- An electric actuator pushes a wheel axle's cradle sideways under a machine. Two of these lugs, one on each side of the rod's eye, take its force into the cradle.
- Datum: the machine's middle plane (y) and the floor (z), with the cradle at mid travel.
- The rod's eye is at y = 175, z = 428 mm. It is 29 mm wide, its pin is 13 mm, and the lugs stand 30 mm apart.
- The cradle's side plate has its inner face at y = 212 and can be welded to between z = 285 and 345.
- The cradle travels 103 mm each way, and a chassis plate has its outer face at y = 50.
- Force along y: 4 kN rated, 4.8 kN peak, both ways, shared by the two lugs.
- Splashed by the wheels. 120 pieces a year.

The eye stands well above the only place to weld, so the lug is a bracket in bending. Each takes 2.4 kN at peak.

I cut it from 10 mm S355. It starts with a 55 mm edge on the cradle plate, from z = 285 to 340, and rises as a 40 mm wide neck centred on the pin. The weakest section runs from the top end of the weld square across the sloping foot, 36.3 mm wide and with its middle 100 mm below the pin: 2,400 x 100 / 2,196 mm3 = 109 MPa in bending, far below yield.

The neck's inner edge is at y = 155. After 103 mm of travel it stands at 52, which leaves 2 mm to the chassis plate, so the neck could not be wider on that side. The 13 mm hole is reamed through both lugs once they are welded, because the pin has to pass them in line.

CAD program (CadQuery, mm):

```python
"""Shift lug, drawn flat: x is the brief's y, y is the brief's z, and the thickness runs along z."""

import cadquery as cq

PLATE = 10  # the usual plate
EYE_HOLE = 13
CRADLE_Y = 212
SHIFT_Z = 428
SHIFT_EYES = (-275, 175)
# corners (x, y); a third number rounds that corner
SHIFT_LUG = [(CRADLE_Y, 285), (CRADLE_Y, 340), (195, 362, 20), (195, 448, 19), (155, 448, 19), (155, 350, 30)]

lug = cq.Workplane("XY").polyline([corner[:2] for corner in SHIFT_LUG]).close().extrude(PLATE)
for x, y, *radius in SHIFT_LUG:
    if radius:
        lug = lug.edges(cq.selectors.NearestToPointSelector((x, y, PLATE / 2))).fillet(radius[0])

result = lug.faces(">Z").workplane(origin=(SHIFT_EYES[1], SHIFT_Z, PLATE)).hole(EYE_HOLE)
```
